The joint between a printer's vertical slide and its horizontal arm. y runs along the arm from the front face of the front column, toward the rear; z counts from the arm's centreline.

- Vertical slider, behind: four M4 threads at y = 44 and 80, z = ±18.5.
- Arm module, in front, lying flat against this part: M4 screws at y = 92, 0 and -80, z = ±22. Its switch lead comes through at y = 102, z = 22.
- A cable-chain bracket stands across the arm at y = -102, held by two M3 screws along y, at z = -21 and -6.
- A chain shelf hangs below with M4 screws at y = 58 and 82, z = -36.
- Two cable ties hold on top, M3, at y = 30 and 115.
- Worst load: 173 N downward at y = -306, from the head and a leaning hand.
- Four a year.

The load's lever to the slider's middle is 62 + 306 = 368 mm, which gives 64 N m. The four slider screws stand 25.8 mm from their centre, so each sees 64 / (4 × 0.0258) = 620 N sideways. The load itself adds 173 / 4 = 43 N downward, which brings the two screws nearer the head to about 650 N. Whether the joint slips is to be tested.

A flat plate of aluminium 6061-T6 does the whole job: laser-cut, its holes drilled in a jig. It is 56 mm high, like the arm, and 242 mm long, with one tab down to z = -44 for the chain shelf.

Six millimetres is set by the edges. The bracket and the ties screw into them with M3, which leaves 1.5 mm of metal on each side of the thread. The slider's screws are countersunk, because the arm module lies over their heads; the module's own screws go into threads in the plate.

The part in CadQuery (millimetres):

```python
"""Carriage plate, laid flat: x here is the brief's y, y is the brief's z, and z runs from the arm's side (0) to the slider's."""

import math
import cadquery as cq

PITCH = {3: 0.5, 4: 0.7, 5: 0.8, 6: 1, 8: 1.25}  # ISO metric coarse
CLEARANCE = {3: 3.4, 4: 4.5, 5: 5.5, 6: 6.6, 8: 9}  # ISO 273, medium
SUNK_HEAD = 2.24


def both(half, middle=0):
    return (middle - half, middle + half)


CELL = 40
TOWER_Y = 62
COLUMN_X = CELL / 2
MODULE_W = 56
COVER_T = 1.5
INNER_W = MODULE_W - 2 * COVER_T
RIB_W = 9
RIB_Y = (INNER_W - RIB_W) / 2
SLIDER_BOLTS = (18.5, 18)
SWITCH_LEAD_IN = 48
LEAD_BUSH_D = 5.5
Z_SLIDER = 298
R_MOUNTS = (58, 150, 230)
Z_START, R_START = 226, 150
ARM_Z = Z_START + Z_SLIDER
CARRIAGE_PLATE_T = 6
LINK_P = 30
LINK_H = 22
END_FOOT = LINK_H / 2 + 1
END_BOLTS = (both(8.5, LINK_P / 2), 7)
Z_CHAIN_BEND = 4  # links in the bend
Z_CHAIN_AT, R_CHAIN_AT = (COLUMN_X - END_BOLTS[1], -END_FOOT, 281), (-183, -3, 479)


def bend_radius(bend):
    return LINK_P / 2 / math.sin(math.pi / bend / 2)


BRACKET_Y = Z_CHAIN_AT[1] - 2 * bend_radius(Z_CHAIN_BEND) - END_FOOT
BRACKET_BOLTS = (-21, -6)
SHELF_T = 4
SHELF_Y = (50, 90)
SHELF_BOLTS = (58, 82)
SHELF_Z, SHELF_BOLT_Z = R_CHAIN_AT[2] - END_FOOT - SHELF_T, 25
CARRIAGE_PLATE_Y, CARRIAGE_TAB = (BRACKET_Y, 140), (SHELF_Y, -44)
ANCHOR_Y = (30, 115)


def tap_blind(body, plane, spots, m, depth):
    """A blind thread is drilled three pitches deeper at its core size."""
    core = round(m - PITCH[m], 1)
    return (
        body.copyWorkplane(plane)
        .pushPoints(spots)
        .cboreHole(core, m, depth, depth + 3 * PITCH[m])
    )


# blank
(x0, x1), (y0, y1) = CARRIAGE_PLATE_Y, both(MODULE_W / 2)
(tab0, tab1), tab_y = CARRIAGE_TAB
part = (
    cq.Workplane("XY")
    .polyline([(x0, y0), (tab0, y0), (tab0, tab_y), (tab1, tab_y), (tab1, y0), (x1, y0), (x1, y1), (x0, y1)])
    .close()
    .extrude(CARRIAGE_PLATE_T)
    .edges("|Z")
    .fillet(3)
)

# slider, sunk from the arm's side
part = (
    part.copyWorkplane(cq.Workplane("YX", origin=(TOWER_Y, 0, 0)))
    .rarray(2 * SLIDER_BOLTS[0], 2 * SLIDER_BOLTS[1], 2, 2)
    .cskHole(CLEARANCE[4], round(SUNK_HEAD * 4, 2), 90)
)

# module and shelf
top = cq.Workplane("XY", origin=(0, 0, CARRIAGE_PLATE_T))
module = [(R_START - x, y) for x in R_MOUNTS for y in both(RIB_Y)]
shelf = [(x, SHELF_Z + SHELF_BOLT_Z - ARM_Z) for x in SHELF_BOLTS]
part = part.copyWorkplane(top).pushPoints(module + shelf).hole(4)

# switch lead
part = part.copyWorkplane(top).pushPoints([(R_START - SWITCH_LEAD_IN, RIB_Y)]).hole(LEAD_BUSH_D)

# bracket
end = cq.Workplane("ZY", origin=(BRACKET_Y, 0, CARRIAGE_PLATE_T / 2))
part = tap_blind(part, end, [(0, y) for y in BRACKET_BOLTS], 3, 8)

# ties
side = cq.Workplane("ZX", origin=(0, MODULE_W / 2, CARRIAGE_PLATE_T / 2))
part = tap_blind(part, side, [(0, x) for x in ANCHOR_Y], 3, 8)

result = part
```
